Staff stop a greenhouse robot at the middle piece of its nose, which holds an emergency stop switch (16 mm hole, 30 mm head, 28 mm deep behind the panel), two 12 mm snap-in buttons for 3 mm walls, and the middle of a light strip 17 mm high and 3.5 mm thick. It sits on a panel 84 mm high that leans back by 10 mm; from the middle of the panel's lower edge, tapping screws come through at 68 up, 40 and 140 to each side, and leads with 12 mm plugs at 65 up in the middle, 43 up and 122 to the right (seen from behind the panel), and 68 up, 108 to each side. Corner pieces join on 165 mm to each side, a bumper's edge lies 51 mm ahead of the panel's foot and gives way by up to 40 mm, and pieces made without a mould may be 380 mm long; 100 a year, in damp air and in UV-C light from the robot's lamps.

A hollow body with bosses, seats and a curved front would need a large mould, which 100 a year do not pay for. It is sintered from PA12 powder and dyed black. Dye alone is not enough: the lamps shine on the nose's top beyond about 90 mm to each side, and UV-C makes PA12 brittle. So the outside also gets an opaque two-pack polyurethane paint, renewed when it chalks. At 330 mm it stays inside the 380 mm limit.

Walls are 3 mm, and the front is 6 mm, so 3 mm remain behind the strip's 3 mm groove. A 13 mm hole in the groove lets the strip's lead through. It sits 2 mm lower than the lead's way through the panel, and the strip covers it. In line with that way, square to the leaning panel, it would run about 1.4 mm past the groove's upper edge and leave an opening above the strip that lets water in. Four 11 mm bosses with 3.2 mm pilot holes meet the screws from the panel. Both ends are closed by walls.

The stop switch stands in a notch 124 mm wide, which leaves 47 mm for fingers on each side of the head. The notch's floor is 3.5 mm thick. In black it would lack the yellow background that ISO 13850 asks for behind an emergency stop, so in the notch the paint is yellow; it goes on before the switch. The head rises about 9 mm above the nose's crest, so a palm finds it while the flanks guard it from the side. The two buttons face each other in those flanks. The front ends 38 mm ahead of the panel's foot, 13 mm behind the bumper at rest. The bumper gives way by more than that, so it does not keep the nose off a wall or a standing person; the robot's laser scanners must stop it before.

CAD program (build123d, mm):

```python
"""Nose, of PA12 under opaque polyurethane paint, yellow in the notch. x runs ahead, y to the left and z up; the middle of the panel's lower edge lies at (454, 0, 89)."""

import functools
from build123d import *

SHEET = 2
TAPPING_L = 13
PILOT_D = 3.2
BOSS_D = 11
PRINT_WALL = 3
WELD_GAP = 0.2
PLUG_HOLE = 13
DECK_X, DECK_TOP_X, DECK_Y, DECK_TOP_Y = 454, 444, 265, 233
DECK_LOW, DECK_CREASE, DECK_H = 11, 89, 173
DECK_SIDE = [(DECK_Y, DECK_LOW), (DECK_Y, DECK_CREASE), (DECK_TOP_Y, DECK_H)]
NOSE_LOW, NOSE_TIP_Z, NOSE_CREST_X = 115, 163, 456
NOSE_JOINT_Y = 165  # the nose is printed in three pieces
NOSE_ROWS = [(0, 482, 492, 192), (85, 480, 492, 190), (165, 472, 491, 184), (225, 461, 486, 178), (258, 454, 472, 174)]  # y, chin, tip, crest
NOSE_SCREW_Y, NOSE_SCREW_UP = (40, 140, 180, 210), 68
NOTCH_Y, NOTCH_X, STOP_X, RESET_D, RESET_X, RESET_Z = 62, 480, 463, 12, 454, 181
STOP_D = 16
STOP_SEAT = 3.5
NOSE_LIGHT_Y, NOSE_LIGHT_Z, NOSE_LIGHT_TAPER, NOSE_LIGHT_T = 205, (124, 141), 40, 3
NOSE_WAYS = [(0, 65), (-122, 43), (108, 68), (-108, 68)]  # leads of stop button, light, reset button and brake button
NOSE_LIGHT_DROP = 2  # the hole in the groove lies this much lower than the panel's, so that the strip covers it
UP = (0, 0, 1)
DOWN = (0, 0, -1)
BACK = (-1, 0, 0)
LEFT = (0, 1, 0)
UNDER = (Align.CENTER, Align.CENTER, Align.MAX)
FRONT = Plane.XZ  # sketches in x and z; extrusions run to -y
SIGNS = (1, -1)


def at(x, y, z, way=UP, x_dir=None):
    """A place whose z axis looks along way: for a screw, the way that its head faces."""
    return Location(Plane((x, y, z), x_dir=x_dir, z_dir=way))


def spread(copies, places):
    return [copy * place for copy in copies for place in places]


def holes(places, d, reach=8):
    """Holes that run this far to both sides of each place."""
    with Locations(*places):
        Cylinder(d / 2, 2 * reach, mode=Mode.SUBTRACT)


def mirrored(points):
    """Half an outline, and its other half across the second axis."""
    return [*points, *[(-u, v) for u, v in points[::-1]]]


def side_slope(a, b):
    """Plane of a side's sloping face from a up to b (y, z): y runs up the slope, z outward. And the slope's length."""
    run = Vector(0, b[0] - a[0], b[1] - a[1])
    return Plane((0, *a), x_dir=BACK, z_dir=(0, run.Z, -run.Y)), run.length


def end_slope(a, b):
    """The same for an end's sloping face, from a up to b (x, z)."""
    run = Vector(b[0] - a[0], 0, b[1] - a[1])
    return Plane((a[0], 0, a[1]), x_dir=LEFT, z_dir=(run.Z, 0, -run.X)), run.length


END_SLOPE, END_SLOPE_L = end_slope((DECK_X, DECK_CREASE), (DECK_TOP_X, DECK_H))
NOSE_SCREWS = [END_SLOPE.location * at(s * y, NOSE_SCREW_UP, -SHEET, DOWN) for y in NOSE_SCREW_Y for s in SIGNS]
NOSE_WAY_PLACES = [END_SLOPE.location * Pos(y, up) for y, up in NOSE_WAYS]
STOP = Pos(STOP_X, 0, DECK_H)
RESET, RELEASE = BUTTONS = [at(RESET_X, s * NOTCH_Y, RESET_Z, (0, -s, 0)) for s in SIGNS]  # the second frees the brakes


@functools.cache
def nose_loft(wall):
    """The nose's outer body, or with a wall the room inside it."""
    foot = DECK_X + (DECK_TOP_X - DECK_X) * (NOSE_LOW - DECK_CREASE) / (DECK_H - DECK_CREASE)
    front = wall + NOSE_LIGHT_T if wall else 0
    with BuildPart() as body:
        for y, chin, tip, crest in sorted({(s * y, *rest) for y, *rest in NOSE_ROWS for s in SIGNS}):
            with BuildSketch(FRONT.offset(-y)):
                Polygon((foot - 4 * wall, NOSE_LOW + wall), (chin - front, NOSE_LOW + wall), (tip - front, NOSE_TIP_Z), (tip - 3 - front, DECK_H - 2 - wall),
                        (NOSE_CREST_X - front, crest - wall), (DECK_TOP_X + wall, crest - wall), (DECK_TOP_X + wall, DECK_H - wall),
                        *([(DECK_TOP_X - wall, DECK_H - wall)] if wall else []), align=None)
        loft()
    return body.part


def light_band(more):
    """What lies in front of the floor of the light's groove."""
    (low, high), half = NOSE_LIGHT_Z, NOSE_LIGHT_Y + more
    with BuildPart() as band:
        with BuildSketch(Plane.YZ.offset(DECK_X)):
            Polygon(*mirrored([(half, low - more), (half - NOSE_LIGHT_TAPER, high + more)]), align=None)
        extrude(amount=80)
        add(Pos(-NOSE_LIGHT_T, 0, 0) * nose_loft(0), mode=Mode.SUBTRACT)
    return band.part


@functools.cache
def whole_nose():
    slope, _ = side_slope(*DECK_SIDE[1:])
    with BuildPart() as room:  # hollow but for bosses, end walls and the seat of the stop button
        add(nose_loft(PRINT_WALL))
        Box(4 * DECK_X, 2 * (NOSE_SCREW_Y[-1] + BOSS_D), 4 * DECK_H, mode=Mode.INTERSECT)
        with Locations(*NOSE_SCREWS):
            Cylinder(BOSS_D / 2, 80, align=UNDER, mode=Mode.SUBTRACT)
        with Locations((NOTCH_X + PRINT_WALL, 0, DECK_H - STOP_SEAT)):
            Box(60, 2 * (NOTCH_Y + PRINT_WALL), 30, align=(Align.MAX, Align.CENTER, Align.MIN), mode=Mode.SUBTRACT)
        with Locations(*[(DECK_X, s * NOSE_JOINT_Y, DECK_H) for s in SIGNS]):
            Box(200, 2 * PRINT_WALL, 200, mode=Mode.SUBTRACT)
    with BuildPart() as nose:
        add(nose_loft(0))
        add(room.part, mode=Mode.SUBTRACT)
        add(light_band(WELD_GAP), mode=Mode.SUBTRACT)
        for side in (slope, Plane(Rot(0, 0, 180) * slope.location)):
            split(bisect_by=side, keep=Keep.BOTTOM)
        with BuildSketch(Plane.XY.offset(DECK_H)):
            with Locations((NOTCH_X, 0)):
                RectangleRounded(60, 2 * NOTCH_Y, 8, align=(Align.MAX, Align.CENTER))
        extrude(amount=30, mode=Mode.SUBTRACT)
        holes([STOP], STOP_D + 0.4, STOP_SEAT + 1)
        holes(BUTTONS, RESET_D + 0.4, PRINT_WALL + 1)
        holes(spread(BUTTONS, [Pos(0, 0, -PRINT_WALL - 5)]), RESET_D + 2, 5)
        holes(NOSE_SCREWS, PILOT_D, TAPPING_L + 3)
        holes(spread(NOSE_WAY_PLACES[1:2], [Pos(0, -NOSE_LIGHT_DROP, 0)]), PLUG_HOLE, 60)
    return nose.part


y0 = WELD_GAP - NOSE_JOINT_Y
y1 = NOSE_JOINT_Y - WELD_GAP

with BuildPart() as part:
    add(whole_nose())
    with Locations((DECK_X, y0, DECK_H)):
        Box(200, y1 - y0, 200, align=(Align.CENTER, Align.MIN, Align.CENTER), mode=Mode.INTERSECT)

result = part.part
```
